We need the driven side of the fork in which a robot's trunk bows. The whole drive torque passes through this part into the fork's bar: 205 N m held, 300 N m at peak, both ways.

Datum is the bowing axis. The drive ends in a flat spacer, 56 mm across and 11 thick, on the output flange. Through it reach eight M5 threads on a 44 mm circle, and two 6 mm holes for pull dowels on the same circle, midway between threads. A 16 mm pin centres the joint. Screws are 25 mm long, and want at least 8 mm in the flange. Dowels and screws go in from outside once the drive is in place.

The bar's top is 69 mm below the axis. It is 11 mm thick and 60 wide, with a 30 mm notch, two M5 screws at ±22.5 mm and a raised back that stops this part's inner face. The trunk's underside passes at 84 mm from the axis. Twenty a year.

Can the screws carry the torque alone? Eight M5 at 9 kN preload and a friction of 0.15 hold 238 N m on their circle, short of 300. So the cheek has two reamed 6 mm holes for the dowels. If these took it all, each would see 300 / (2 x 0.022) = 6.8 kN. Counting only the 5.5 mm of full plate below the screw heads, that presses with 6,800 / (6 x 5.5) = 206 MPa, still under the yield of 6061-T6.

The plate is 13 mm thick. Screw heads sink 7.5 mm, so 5.5 remains under them and 8.5 mm of thread engages in the flange.

The neck is 60 mm wide. At 300 N m it sees about 40 MPa, even across the foot's screw holes. There the far M5 has to hold at most 300 / 0.0525 = 5.7 kN, within its preload, and a 29.9 mm tenon in the bar's notch locates the foot fore and aft.

The head is rounded to 48 mm radius, clear of the trunk. All this is flat work with holes, so I mill it from plate and anodise it.

CAD program (FreeCAD, mm):

```python
"""Fork output cheek. The origin lies on the bowing axis, in the face that meets the spacer; x runs down to the bar, z outward."""

import math
import FreeCAD as App
import Part
from FreeCAD import Vector

THREAD = {5: (0.8, 5.5, 9)}  # pitch, clear, sink
TENON_PLAY = 0.1
LEAD_IN = 0.4

# output of the size 118 module
OUT_R, OUT_COUNT, OUT_SIZE = 22, 8, 5
PIN_COUNT, PIN_D, PIN_R = 2, 6, 22
PILOT_D = 16

FORK_W, FORK_BAR_T, FORK_H = 60, 11, 69  # the pitch axis stands FORK_H above the bar
FORK_CHEEK_R, FORK_CHEEK_T, FORK_TENON, FORK_BOLTS_AT = 48, 13, 30, 22.5
FORK_BOLT = (5, 16, 5.5)  # size, length, sink
WAIST_OUT_GRIP = 5.5  # the plate left under the heads of the output screws

X = Vector(1, 0, 0)
Z = Vector(0, 0, 1)


# A hole is its mouth and the direction it runs in.
def circle_of(count, radius, z, half_step=False):
    angles = [2 * math.pi / count * (k + half_step / 2) for k in range(count)]
    return [(Vector(radius * math.cos(a), radius * math.sin(a), z), -Z) for a in angles]


def end_holes(x, apart, z):
    """Two holes in the end face at x of a plate that lies along X."""
    return [(Vector(x, y, z), -X) for y in (-apart, apart)]


def drill(shape, holes, d, depth):
    return shape.cut([Part.makeCylinder(d / 2, depth, p, way) for p, way in holes])


def seat(shape, holes, d, depth):
    """An H7 bore with a lead-in."""
    shape = drill(shape, holes, d, depth)
    return shape.cut([Part.makeCone(d / 2 + LEAD_IN, d / 2 - LEAD_IN, 2 * LEAD_IN, p, way) for p, way in holes])


def thread_depth(size, engaged):
    pitch = THREAD[size][0]
    return math.ceil(2 * (engaged + 1.5 * pitch)) / 2


def tap(shape, holes, size, engaged):
    """A blind thread for a screw that goes in so far; the core hole runs two pitches further."""
    pitch, depth = THREAD[size][0], thread_depth(size, engaged)
    shape = drill(shape, holes, size, depth)
    return drill(shape, holes, size - pitch, depth + 2 * pitch)


def counterbore(shape, holes, size, sink_depth, through):
    """Clearance hole and counterbore."""
    pitch, clear, sink = THREAD[size]
    shape = drill(shape, holes, clear, through)
    return drill(shape, holes, sink, sink_depth)


def engaged(bolt, through):
    size, length, sink = bolt
    return length + sink - through


def keyhole(radius, width, length, blend):
    """A round end with a neck that runs to x = length."""
    half = width / 2
    # centre of the blend between the round end and the neck
    cy = half + blend
    cx = math.sqrt((radius + blend) ** 2 - cy ** 2)
    centre = Vector(cx, cy, 0)
    to_round = centre * (-1 / centre.Length)
    to_middle = to_round + Vector(0, -1, 0)
    to_middle.normalize()

    on_round = centre + to_round * blend
    middle = centre + to_middle * blend
    on_neck = Vector(cx, half, 0)
    corner = Vector(length, half, 0)

    def other(p):
        return Vector(p.x, -p.y, p.z)

    edges = [
        Part.Arc(on_round, Vector(-radius, 0, 0), other(on_round)).toShape(),
        Part.Arc(other(on_round), other(middle), other(on_neck)).toShape(),
        Part.makeLine(other(on_neck), other(corner)),
        Part.makeLine(other(corner), corner),
        Part.makeLine(corner, on_neck),
        Part.Arc(on_neck, middle, on_round).toShape(),
    ]
    return Part.Face(Part.Wire(edges))


def tenon(x, width, length, z0, z1, play=TENON_PLAY):
    """Stands on the end face at x."""
    return Part.makeBox(length, width - play, z1 - z0, Vector(x, -(width - play) / 2, z0))


def output_seat(shape, thickness):
    """Pilot bore, screw and pin holes for a module's output at z = 0."""
    shape = seat(shape, [(Vector(0, 0, 0), Z)], PILOT_D, thickness)
    shape = counterbore(shape, circle_of(OUT_COUNT, OUT_R, thickness, half_step=True),
                        OUT_SIZE, thickness - WAIST_OUT_GRIP, thickness)
    return seat(shape, circle_of(PIN_COUNT, PIN_R, thickness), PIN_D, thickness)


def fork_cheek_blank():
    shape = keyhole(FORK_CHEEK_R, FORK_W, FORK_H, 10).extrude(Vector(0, 0, FORK_CHEEK_T))
    shape = shape.fuse(tenon(FORK_H, FORK_TENON, FORK_BAR_T, 0, FORK_CHEEK_T)).removeSplitter()
    return tap(shape, end_holes(FORK_H, FORK_BOLTS_AT, FORK_CHEEK_T / 2), FORK_BOLT[0], engaged(FORK_BOLT, FORK_BAR_T))


part = fork_cheek_blank()
part = output_seat(part, FORK_CHEEK_T)

result = part
Part.show(result)
```
